A beam with ten hanging syringes stands above a base plate, and this leg supports its left end. Take the leg's two base screws as datum, with x toward the middle of the machine and y to the rear from the leg's front face. The base has 4.5 mm holes at x 0, y 8 and 25. The beam's underside is 56 mm up; it is 33 mm deep, begins at x 10, and has screws coming down at x 26, y 8 and 28. Needles hang through it at x 18.5 and 45.5, y 18. Their hubs are 7 mm wide and their tips end 37 mm above the base. A drip tray 13 mm high slides out to the front from x 8 onward and must catch what falls. On the leg's other side a rail 50 mm high runs to the rear, with its near face at x -19. The leg carries about 4 N and the push of a hand. It is splashed with gel and wiped with alcohol. Make 20 a year.

The load is small; the needles and the tray decide the shape. The leg must stand outside the tray and still reach under the beam, so it is half an arch. The foot ends at x 7, 1 mm from the tray, and goes straight up almost to the tray's height. From there a 12 mm radius leads into a slope over the tray.

Two needles come down where the arch is. Each gets an 8 mm hole through it, at least 0.5 mm clear of the hub all round, so drips still fall into the tray.

It is milled from acetal, which stands alcohol and needs no coating. The arch ends 1.5 mm thick, because a feather edge would break. Large radii at shoulder, knee and haunch are easy to wipe around. M4 threads in the foot and M3 threads in the top take screws from below and above.

CAD program (FreeCAD, mm):

```python
"""Left rack leg."""

import FreeCAD as App
import Part
from FreeCAD import Vector

PITCH = {3: 0.5, 4: 0.7}
FOOT_H = 30
BASE_T = 10
BASE_TOP = FOOT_H + BASE_T
STATIONS = 10
STATION_PITCH = 27
STATION_Y = 20
NEEDLE_HOLE = 8
STATION_XS = [(k - (STATIONS - 1) / 2) * STATION_PITCH for k in range(STATIONS)]
RACK_FRONT = 2
RACK_D = 33
RACK_Z = 96
RACK_SCREW_X = 114
RACK_SCREW_YS = (10, 30)
LEG_OUT, LEG_IN, LEG_KNEE, LEG_HAUNCH, LEG_SHOULDER_R, LEG_KNEE_R, LEG_HAUNCH_R = 158.5, 133, 17, 101, 16, 12, 20
LEG_TIP = (88, 54.5)  # the arch ends 1.5 thick, not in a feather edge
LEG_SCREW_X, LEG_SCREW_YS = 140, (10, 27)  # from below
BACK = Vector(0, 1, 0)
UP = Vector(0, 0, 1)
DOWN = Vector(0, 0, -1)


def drill(shape, way, places, d, depth):
    """Holes from places on a face whose outward normal is way."""
    return shape.cut([Part.makeCylinder(d / 2, depth, p, way * -1) for p in places])


def tap(shape, way, places, d, depth):
    """A blind thread; its core hole goes three pitches deeper."""
    shape = drill(shape, way, places, d, depth)
    return drill(shape, way, places, d - PITCH[d], depth + 3 * PITCH[d])


LEG_H = RACK_Z - BASE_TOP
side = -1


def at(x, z, y=0):
    return Vector(side * (x - LEG_SCREW_X), y, z)


def round_corner(shape, corner, r):
    """Fillet the edge that runs back from a corner of the arch."""
    middle = corner + BACK * (RACK_D / 2)
    return shape.makeFillet(r, [e for e in shape.Edges if e.CenterOfMass.distanceToPoint(middle) < 0.01])


points = [
    at(LEG_OUT, 0),
    at(LEG_OUT, LEG_H),
    at(LEG_TIP[0], LEG_H),
    at(*LEG_TIP),
    at(LEG_HAUNCH, LEG_TIP[1]),
    at(LEG_IN, LEG_KNEE),
    at(LEG_IN, 0),
]
arch = Part.Face(Part.makePolygon(points + points[:1]))
leg = arch.extrude(BACK * RACK_D)
leg = round_corner(leg, at(LEG_OUT, LEG_H), LEG_SHOULDER_R)
leg = round_corner(leg, at(LEG_IN, LEG_KNEE), LEG_KNEE_R)
leg = round_corner(leg, at(LEG_HAUNCH, LEG_TIP[1]), LEG_HAUNCH_R)

leg = tap(leg, DOWN, [at(LEG_SCREW_X, 0, y - RACK_FRONT) for y in LEG_SCREW_YS], 4, 11.5)
leg = tap(leg, UP, [at(RACK_SCREW_X, LEG_H, y - RACK_FRONT) for y in RACK_SCREW_YS], 3, 9)
leg = drill(leg, UP, [at(x, LEG_H, STATION_Y - RACK_FRONT) for x in STATION_XS[-2:]], NEEDLE_HOLE, LEG_H)  # for the last two needles

result = leg
Part.show(result)
```
